A small gearmotor tilts a drone's camera through this pinion. The output shaft is 2.0 mm in diameter with a flat that leaves 1.5 mm across. The flat starts 0.4 mm from the gearbox's face and the shaft ends at 2.5 mm. The pinion drives a nylon sector cut from a 42-tooth wheel, module 0.5, 20 degree pressure angle, with its teeth thinned by 0.05 mm. The sector lies 0.6 to 2.5 mm from the gearbox's face, and its axis is 16.5 mm from the shaft. A clutch in the gearbox slips at 0.012 N m, which is the most the teeth will see. It runs dry and in both directions, in short moves. We build 60,000 drones a year with one each.

The centre distance settles the tooth count: 2 x 16.5 / 0.5 = 66 teeth in all, less 42, leaves 24. That gives a 12 mm pitch circle and 13 mm over the tips.

At the clutch's limit the teeth carry 0.012 / 0.006 = 2 N. Over a 1.9 mm face that is about 2 / (1.9 x 0.5 x 0.34) = 6 MPa in bending, so plastic is ample. Acetal runs dry against nylon with little wear, and moulding gives the teeth without cutting. They are thinned by 0.05 mm as well, which leaves 0.1 mm of play in the mesh so that it does not bind.

The bore copies the shaft's flat and is 0.04 mm tighter, so the pinion presses on without glue and the flat carries the torque. A 45 degree lead-in on the gearbox side starts it straight.

CAD program (CadQuery, mm):

```python
"""Tilt pinion. Pressed on the flat of the gearbox's shaft.

Its axis is z; z = 0 is its side toward the gearbox, 0.6 mm from the gearbox's face."""

from math import acos, cos, degrees, pi, radians, sin, sqrt, tan
import cadquery as cq

PRESS = 0.04  # interference on a diameter
MODULE = 0.5
PINION_TEETH = 24
GEAR_W = 1.9
TILT_SHAFT_D = 2
TILT_FLAT = 0.5


def polar(r, angle):
    return r * cos(radians(angle)), r * sin(radians(angle))


def gear_outline(teeth, backlash=0.05):
    """Involute teeth of 20 degrees about the origin, the first on +x."""
    pitch = MODULE * teeth / 2
    base, root, tip = pitch * cos(radians(20)), pitch - 1.25 * MODULE, pitch + MODULE
    involute = lambda r: tan(acos(min(base / r, 1))) - acos(min(base / r, 1))
    half = lambda r: degrees((pi * MODULE / 2 - backlash) / (2 * pitch) + involute(pitch) - involute(r))
    radii = [root + (tip - root) * k / 4 for k in range(5)]
    wheel = cq.Workplane("XY").moveTo(*polar(root, -half(root)))
    for k in range(teeth):
        mid, after = 360 * k / teeth, 360 * (k + 1) / teeth
        wheel = (
            wheel.spline([polar(r, mid - half(r)) for r in radii[1:]], includeCurrent=True)
            .threePointArc(polar(tip, mid), polar(tip, mid + half(tip)))
            .spline([polar(r, mid + half(r)) for r in radii[-2::-1]], includeCurrent=True)
            .threePointArc(polar(root, (mid + after) / 2), polar(root, after - half(root)))
        )
    return wheel.close()


def shaft_section(d):
    flat = d / 2 - TILT_FLAT
    x = sqrt((d / 2) ** 2 - flat**2)
    return cq.Workplane("XY").moveTo(-x, flat).threePointArc((0, -d / 2), (x, flat)).close()


lead_in = cq.Workplane(obj=cq.Solid.makeCone(TILT_SHAFT_D / 2 + 0.25, TILT_SHAFT_D / 2 - 0.05, 0.3))

pinion = (
    gear_outline(PINION_TEETH)
    .extrude(GEAR_W)
    .rotate((0, 0, 0), (0, 0, 1), 180 / PINION_TEETH)
    .cut(shaft_section(TILT_SHAFT_D - PRESS).extrude(GEAR_W))
    .cut(lead_in)
)

result = pinion
```
